A three-stage ejector is milled into the underside of a vacuum lifter's body and shut by a flat cover. This part lies between them.
- Datum: body centre, x right, y rear, mm.
- Seal the body's rooms from each other: feed at 0.6 MPa, suction down to -75 kPa, exhaust. Lips 2 wide and 0.2 high surround each room.
- Let air pass from cover to body only, at six ports: x -41, -63, -85 with y 26 and 52. Each port is two 3 x 10 slots, long along y, with a 2 bar between them.
- The suction rooms above the ports are 14 wide in x and run from y 8.5 to 69.5. Barrels of 10 diameter cross them at y 17, 39 and 61, 2 above the lips.
- Cover outline: (-130, 0), (-93, 0), (-93, -20), (-7, -20), (-7, 78), (-53, 78), (-53, 155), (-130, 155), corners R6.
- M3 screws: x -13, -52, -96 at y 28, 72; x -30, -74, -124 at y 6, 50; x -87, -52, -13 at y -14; x -124, -62 at y 106, 149; (-103, 149).
- 100 a year.

Sealing and one-way flow can come from the same sheet: 1 mm nitrile, cut flat to the cover's outline. The 0.2 lips squeeze it by a fifth, and it is soft enough to bend as a flap.

A U-shaped slit 1 wide frees a flap over each port. The flap is 11 wide and 14.5 long. It covers the pair of slots, 8 x 10 overall, with 1.5 to spare at both sides and the tip. The slit's outer edges are 13 apart, so they stay inside the 14 wide room.

The roots point away from y 39. Each tip then stops at y 32.5 or 45.5, beside the middle barrel, which fills y 34 to 44, and can swing up between two barrels. When the jets stop, the chamber's vacuum pulls the flap onto the slots, and the bar between them carries it.

The twenty screw holes are 3.4.

CAD program (build123d, mm):

```python
"""Flap gasket. Seals the rooms. Its flaps, two to each stage, are the non-return valves that keep the vacuum if the air fails."""

from collections import namedtuple
from build123d import *

CLEARANCE = {3: 3.4, 4: 4.5, 6: 6.6}
INSIDE_R = 6
EJECTOR_Y = 39
ROW_PITCH = 22
SEAT_X = -34
ROOM_W = 14
ROOM_WALL = 8
COVER_OUTLINE = [(-130, 0), (-93, 0), (-93, -20), (-7, -20), (-7, 78), (-53, 78), (-53, 155), (-130, 155)]
COVER_EDGE_SCREWS = [(x, -14) for x in (-87, -52, -13)] + [(x, y) for x in (-124, -62) for y in (106, 149)] + [(-103, 149)]
GASKET_T = 1
FLAP_OFFSET = 13
FLAP_ROOT = 21
FLAP_W = 11
FLAP_TIP = 6.5
FLAP_SLIT = 1
Nozzle = namedtuple("Nozzle", "d length mouth mouth_depth window window_at throat exit cone spigot nose nose_l")
DRIVE_NOZZLE = Nozzle(9.95, 4, 4, 5, 0, 0, 1.3, 1.8, 0, 7.95, 4, 6)
FIRST_DIFFUSER = Nozzle(9.95, 18, 8, 8, 4, 5.5, 2.6, 3.4, 5, 7.95, 5, 5)
SECOND_DIFFUSER = Nozzle(9.95, 22, 8, 9, 4.5, 6, 4, 5, 10, 7.95, 6.4, 4)
THIRD_DIFFUSER = Nozzle(9.65, 30, 8, 9, 4.5, 6, 5.5, 7.1, 10.5, 0, 0, 0)
NOZZLES = [DRIVE_NOZZLE, FIRST_DIFFUSER, SECOND_DIFFUSER, THIRD_DIFFUSER]
STAGES_X = [SEAT_X - ROOM_W / 2 - i * (ROOM_W + ROOM_WALL) for i in range(len(NOZZLES) - 1)]
WALLS_X = [x + (ROOM_W + ROOM_WALL) / 2 for x in STAGES_X] + [STAGES_X[-1] - (ROOM_W + ROOM_WALL) / 2]
SCREW_COLUMNS = [max(x for x, y in COVER_EDGE_SCREWS), *WALLS_X, min(x for x, y in COVER_EDGE_SCREWS)]
COVER_SCREWS = [(x, EJECTOR_Y + (j - i % 2 - 0.5) * ROW_PITCH) for i, x in enumerate(SCREW_COLUMNS) for j in (0, 2)] + COVER_EDGE_SCREWS
FLAPS = [(x, side) for x in STAGES_X for side in (-1, 1)]
FLAP_HALF = (FLAP_W + FLAP_SLIT) / 2


def ejector_outline(reach=0):
    """The cover's outline, which the gasket shares; reach, 0 here, would move its left and rear edges outward."""
    left, rear = min(x for x, y in COVER_OUTLINE), max(y for x, y in COVER_OUTLINE)
    with BuildSketch() as outline:
        Polygon(*[(x - reach * (x == left), y + reach * (y == rear)) for x, y in COVER_OUTLINE], align=None)
        fillet(outline.vertices(), INSIDE_R)
    return outline.sketch


def flap_slit():
    """The U that frees a flap; the flap's port lies at the origin, its root toward +y."""
    with BuildSketch() as slit:
        with BuildLine() as middle:
            leg, tip = FLAP_ROOT - FLAP_OFFSET - FLAP_SLIT / 2, -FLAP_TIP - FLAP_SLIT / 2
            FilletPolyline((-FLAP_HALF, leg), (-FLAP_HALF, tip), (FLAP_HALF, tip), (FLAP_HALF, leg), radius=FLAP_SLIT)
        SlotArc(middle.wire(), FLAP_SLIT)
    return slit.sketch


with BuildPart() as gasket:
    with BuildSketch():
        add(ejector_outline())
        with Locations(COVER_SCREWS):
            Circle(CLEARANCE[3] / 2, mode=Mode.SUBTRACT)
        with Locations([Location((x, EJECTOR_Y + side * FLAP_OFFSET), 90 - 90 * side) for x, side in FLAPS]):
            add(flap_slit(), mode=Mode.SUBTRACT)
    extrude(amount=GASKET_T)

result = gasket.part
```
